Twelve equal vanes, 30° apart round a pump's axis, must together stop at least 80 % of the oil vapour that would fly straight up towards a microscope, while gas still passes between them. With the hub's top face as datum, each vane stands in a radial slot 1.1 mm wide, cut right through the hub's 4 mm thick disc and open outward from 8.5 mm radius, and takes its cooling from a water-cooled liner of 56 mm radius, which is cold from 34 mm below the datum to 5 mm above. The baffle has room from 43 mm below the datum to 14 mm above, caught oil has to run off downward, the vanes work in high vacuum and carry only their own weight, and 2,400 are made a year.

At 2,400 a year, one flat blank with two folds suits a laser and a press brake. The sheet is 1 mm copper, which carries heat to the liner, with nickel plate to protect it.

The upright web fits the hub's slot and is 20 mm high there. From its lower edge a flap falls at 45°, so oil runs off. The flap is 7 mm long at the hub and 39 mm at the liner, where it reaches about 28.5 mm sideways. The next web is 28 mm away (56 × sin 30°), so the flaps overlap from above.

The fold rises outward at 13°. Were it level, the flap's long end would hang 49 mm below the datum, outside the baffle; as it is, it stays 2 mm inside. The flap's edge clears the liner by 0.5 mm.

At the top outer corner a foot, 5 × 7 mm, is brazed to the cold liner. It is folded by 94°, not 90°, to follow the curve.

The part in build123d (millimetres):

```python
"""Vane, drawn with its web flat on XY.

The origin is the web's lower inner corner, 20 mm below the hub's top face and 9 mm from the pump's axis.
x runs outward along the fold, which in place rises at 13 degrees.
"""

from math import cos, radians, sin, sqrt
from build123d import *

BRAZE_GAP = 0.1
WALL = 2
SHEET = 1  # thickness and inner bend radius of the thin folded pieces
LINER_D = 116
VANE_H = 20
VANE_SLOPE = 13
VANE_FOLD = 45
FLAP_IN = 7
FLAP_OUT = 39
VANE_ROOT, VANE_FOOT, FOOT_FOLD = 18, (5, 7), 94  # each vane slides out in its slot until its foot lies on the liner
WEB = Rot(Z=-VANE_SLOPE) * Pos(0, VANE_H)
HEEL = WEB * Pos((LINER_D - VANE_ROOT - 1.5 * BRAZE_GAP) / 2 - WALL - 2 * SHEET, 0)


def flap_rim(y):
    """The point of the flap's edge, y from the fold, that just clears the liner."""
    slope, fold = radians(VANE_SLOPE), radians(VANE_FOLD)
    reach = sqrt((LINER_D / 2 - WALL - 0.5) ** 2 - (SHEET + y * sin(fold)) ** 2) - VANE_ROOT / 2
    return Vector((reach - (1.5 * SHEET + y * cos(fold)) * sin(slope)) / cos(slope), -y)


def vane_faces():
    """The upright web, the sloping flap, and the foot that is brazed to the cold liner."""
    with BuildSketch() as web:
        Polygon((0, 0), flap_rim(0), (HEEL * Pos(0, -VANE_FOOT[1])).position, HEEL.position, WEB.position, align=None)
    with BuildSketch() as flap:
        with BuildLine():
            edge = ThreePointArc([flap_rim(y) for y in (0, FLAP_OUT / 2, FLAP_OUT)])
            Polyline(edge @ 1, (0, -FLAP_IN), (0, 0), edge @ 0)
        make_face()
    with BuildSketch() as foot, Locations(HEEL):
        Rectangle(*VANE_FOOT, align=(Align.MIN, Align.MAX))
    return web.face(), flap.face(), foot.face()


web, flap, foot = vane_faces()
folds = [(flap, Axis((0, 0, 2 * SHEET), (-1, 0, 0)), VANE_FOLD, flap_rim(0) / 2),
         (foot, Axis((HEEL * Pos(0, 0, -SHEET)).position, Plane(HEEL).y_dir), FOOT_FOLD, (HEEL * Pos(0, -VANE_FOOT[1] / 2)).position)]
with BuildPart() as part:
    extrude(web, SHEET, dir=(0, 0, 1))
    for leaf, axis, angle, root in folds:
        revolve(part.faces().filter_by(Plane.XY, reverse=True).sort_by_distance(root + Vector(0, 0, SHEET / 2))[0], axis, angle)
        add(Solid.extrude(leaf, (0, 0, SHEET)).rotate(axis, angle))

result = part.part
```
